Job: close the rear of a slim hollow motor, carry the rotor's tail bearing and centre the brake behind it. Heights count from the gear's seat, with the rear negative.
- Motor housing: end face at −24.8 mm, 52 mm across, bore 38.05 mm.
- The winding's end reaches −23.4 mm and is 23 mm across inside.
- Six M3 tie screws on a 44 mm circle, first at 0°, come from the rear and pull 2.2 kN each.
- Bearing 10 × 15 × 4, from −26.7 to −22.7 mm, must float on a 20 N wave washer, 0.9 mm high under load and 12.4 mm inside.
- Brake: 30 mm across, front face at −27.6 mm, with a 19 mm centring recess 1.6 mm deep. Its three M2 screws lie on a 24 mm circle, first at 90°.
- The motor's lead, 2.5 mm thick, leaves rearward beside the brake at 330°, counted anticlockwise as seen from the gear, where the arm's floor has a window for it.
- The arm's floor lies at −28 mm round the brake.
- 80 a year.

Housing, bearing and brake need one common axis, so I turn all three seats on one piece of 6061. A 19.0 mm radius spigot enters the housing's bore by 1 mm, the bearing's seat is 15.008 mm so that its ring slides, and an 18.97 mm spigot at the rear centres the brake.

The washer stands on a lip with a 12 mm hole, inside that rear spigot, so it costs no extra length. A boss round the bearing reaches forward inside the winding.

The floor is only 0.4 mm behind, so the tie screws are countersunk. The flange is 2.8 mm thick there, and 2.2 kN on the cone's 26 mm² is 83 MPa, which 6061 bears. The countersinks come within 0.3 mm of the rim, so they need careful deburring. The lead has a 3.2 mm hole at radius 16.8 mm, just outside the brake.

The model, in CadQuery:

```python
"""Small roll end plate."""

import cadquery as cq

FIT = 0.03  # comes off the diameter of a pilot or a bonded shaft
SLIP = 0.008  # a rotor bearing's seat is so much over size, H6: the outer ring slides in it
BOND = 0.05  # glue gap on the diameter of a stator's bore
WAVE = 0.9  # working height of the wave washer behind the second bearing of a rotor; it is 1.9 high when free
PILOT = 1.5  # height of the spigots that centre a brake on its motor, the encoder's reader in the brake, and a tube guide in the reader
SUNK = 0.3  # a countersunk head lies so far under its face
THREAD = {3: dict(clear=3.4, cone=6.72)}  # ISO metric: clearance hole, ISO 10642 head
CUP_14 = dict(od=50, pcd=44, screws=6, start=0)
MOTOR_38 = dict(od=38)
BRAKE_30 = dict(pilot=19, pcd=24, m=2)
BEARING_6700 = dict(od=15, wide=4, washer=(12.4, 14.6))
SMALL_ROLL = dict(plate=-27.6, lead=16.8)
ROLL = dict(plate=3.8, spigot=1, rim_wall=1, lead=3.2, lead_angle=30)

bottom = SMALL_ROLL["plate"]
plate_top = bottom + ROLL["plate"]
end = plate_top - ROLL["spigot"]
outside = CUP_14["od"] / 2 + ROLL["rim_wall"]
seat = (BEARING_6700["od"] + SLIP) / 2
spigot = (MOTOR_38["od"] + BOND - FIT) / 2
pilot = (BRAKE_30["pilot"] - FIT) / 2  # the spigot that a brake is centred on
boss = bottom + WAVE + BEARING_6700["wide"]
lip = BEARING_6700["washer"][0] / 2 - 0.2

plate = (
    cq.Workplane("XZ")
    .polyline([
        (lip, bottom - PILOT),
        (pilot - 0.3, bottom - PILOT),
        (pilot, bottom - PILOT + 0.3),
        (pilot, bottom),
        (outside, bottom),
        (outside, end),
        (spigot, end),
        (spigot, plate_top - 0.2),
        (spigot - 0.2, plate_top),
        (seat + 2, plate_top),
        (seat + 2, boss),
        (seat + 0.3, boss),
        (seat, boss - 0.3),
        (seat, bottom),
        (lip, bottom),
    ])
    .close()
    .revolve(360, (0, 0, 0), (0, 1, 0))
)

# tie screws, countersunk from below
below = cq.Workplane(cq.Plane(origin=(0, 0, bottom), xDir=(1, 0, 0), normal=(0, 0, -1)))
plate = (
    plate.copyWorkplane(below)
    .polarArray(CUP_14["pcd"] / 2, CUP_14["start"], 360, CUP_14["screws"])
    .cskHole(THREAD[3]["clear"], THREAD[3]["cone"] + 2 * SUNK, 90)
)

# brake screws, and the hole for the stator's leads
above = cq.Workplane("XY", origin=(0, 0, plate_top))
plate = (
    plate.copyWorkplane(above)
    .polarArray(BRAKE_30["pcd"] / 2, 90, 360, 3)
    .hole(BRAKE_30["m"])
    .copyWorkplane(above)
    .polarArray(SMALL_ROLL["lead"], -ROLL["lead_angle"], 360, 1)
    .hole(ROLL["lead"])
)

result = plate
```
